Cables reach a sliding carriage through an energy chain, whose moving end must be held beside and above the carriage's steel plate.

Datum: the plate's top; x from the gripper's centreline, y from the dock's middle.
1. Plate: inner edge at y -580, 8 mm thick, may be drilled and tapped.
2. Chain end: 58 mm wide, 24 mm long, centred at x -40, y -543. Its underside lies at z 34 and it leaves toward -x. Two M5 holes at y -543 ± 14.5.
3. Heads of the guide's screws, 7 mm across, stand on the plate at x -117 and -5.
4. Chain and cables pull with up to 30 N in any direction.

The bracket moves with the carriage all day. 60 a year are needed.

From the plate up to the chain is a step of 34 mm and a reach past the edge, which a Z-shaped fold makes in one piece. I take 3 mm steel, laser-cut and zinc plated.

The foot is 28 mm deep and lies on the plate, and the web rises 2 mm inside the plate's edge. The top runs out to y -514, so it carries the chain's end over its full 58 mm width.

Two M5 screws hold the foot at x -45 and -65, in a row 22 mm inside the edge. They set the length: the bracket runs from x -75 to -28, clear of the guide's screw heads on both sides. At -28 it ends flush with the chain's end.

With 30 N on the chain, 39 mm from the web, the fold sees 30 x 39 / (47 x 3² / 6) = 17 MPa. The sheet is chosen for stiffness, not strength.

CAD program (CadQuery, mm):

```python
"""Track chain bracket. Origin level with the plate's top, on the gripper's centreline (x) and at the dock's middle (y)."""

import cadquery as cq

BOTTOM = 55  # underside of the shell
SKIN = 2  # sheet of the dock's floor, and of the trough that the chain lies in
TUBE = 40
SEAT_T = 6
BASE_LOW = BOTTOM + SKIN
BASE_TOP = BASE_LOW + TUBE
TRACK_Z = BASE_TOP + SEAT_T
GUIDE_15 = (15, 15, 24, 34, 62, 26, 26, 4, 4, 60)
SLEDGE_Z = TRACK_Z + GUIDE_15[2]
SLEDGE_T = 8
SLEDGE_Y = (-775, -580)
BRACKET_T = 3
BIG_CHAIN = (58, 20, 5)
CHAIN_END_L = 24
TRACK_CHAIN = (-40, -543, 55)  # x of both ends at mid travel, y, radius
BOTH = (1, -1)
CLEAR = {3: 3.4, 4: 4.5, 5: 5.5, 6: 6.6, 8: 9}  # ISO 273 clearance holes


def bend_radius(t):
    return t if t < 3 else t + 1


TRACK_CHAIN_HOLES = [(TRACK_CHAIN[0], TRACK_CHAIN[1] + s * BIG_CHAIN[0] / 4) for s in BOTH]
SLEDGE_TOP = SLEDGE_Z + SLEDGE_T
TRACK_BRACKET_HOLES = [(TRACK_CHAIN[0] - u, SLEDGE_Y[1] - 22) for u in (5, 25)]
TRACK_CHAIN_Z = BASE_LOW + SKIN + 2 * TRACK_CHAIN[2]

web, high, (x, y, _) = SLEDGE_Y[1] - 2, TRACK_CHAIN_Z - SLEDGE_TOP - BRACKET_T, TRACK_CHAIN
back, top, end = web - BRACKET_T, high + BRACKET_T, y + BIG_CHAIN[0] / 2
inner = bend_radius(BRACKET_T)
outer = inner + BRACKET_T

# Folded sheet: foot, web and the shelf that carries the chain's end
bracket = (
    cq.Workplane("YZ", origin=(x - 35, 0, 0))
    .moveTo(web - 28, 0)
    .lineTo(web - outer, 0)
    .tangentArcPoint((web, outer), relative=False)
    .lineTo(web, high - inner)
    .tangentArcPoint((web + inner, high), relative=False)
    .lineTo(end, high)
    .lineTo(end, top)
    .lineTo(back + outer, top)
    .tangentArcPoint((back, top - outer), relative=False)
    .lineTo(back, BRACKET_T + inner)
    .tangentArcPoint((back - inner, BRACKET_T), relative=False)
    .lineTo(web - 28, BRACKET_T)
    .close()
    .extrude(35 + CHAIN_END_L / 2)
)

screws = (
    cq.Workplane("XY")
    .pushPoints(TRACK_BRACKET_HOLES + TRACK_CHAIN_HOLES)
    .circle(CLEAR[5] / 2)
    .extrude(top)
)

result = bracket.cut(screws)
```
